The cords that bend a robot hand's fingers are tied inside the nylon segments, in a channel 12 mm wide, to a cross member that this part provides. It sits in a reamed 2.95 mm hole through the segment, which is at least 19 mm wide there, and must neither work loose nor stand out at the sides. A 0.5 mm cord pulls on it with up to 72 N, 2.3 mm from the channel's middle; in the thumbs a second cord adds 42 N, 4.5 mm from the middle on the same side. Thirty-six are needed a year.

A plain steel pin of 3 mm presses into the hole with 0.05 mm of interference, which nylon gives without splitting. Across the 12 mm channel the first cord bends it with 72 × 8.3 × 3.7 / 12 = 184 N mm, and the thumb's second adds 42 × 1.5 × 8.3 / 12 = 44 N mm. On a 3 mm round that is 86 MPa, so C45 needs no hardening.

I make it 18 mm long. That puts 3 mm of pin in the nylon on each side of the channel, and keeps both ends at least 0.5 mm below the segment's surface, where they can't scratch the object in the hand.

Both ends have a 0.3 mm chamfer to lead them into the hole. One end is knurled and goes in last, so the smooth length passes first and the knurl bites only where it stays. Between the walls the surface is smooth, so it doesn't saw at the cord. A film of oil keeps off rust.

The part in build123d (millimetres):

```python
"""Anchor pin, upright on z = 0. The tendons end on it. Its upper end is knurled over 2.2 mm, which isn't drawn."""

from build123d import *

PIN_D = 3
ANCHOR_L = 18


def turned(points, plane=Plane.XY, mode=Mode.ADD):
    """Revolves a half section of (radius, height) points about the plane's z."""
    revolve(Face(Wire.make_polygon([plane.from_local_coords((r, 0, z)) for r, z in points])), Axis(plane.origin, plane.z_dir), mode=mode)


d = PIN_D
length = ANCHOR_L

with BuildPart() as dowel:
    turned([(0, 0), (0.4 * d, 0), (d / 2, d / 10), (d / 2, length - d / 10), (0.4 * d, length), (0, length)])

result = dowel.part
```
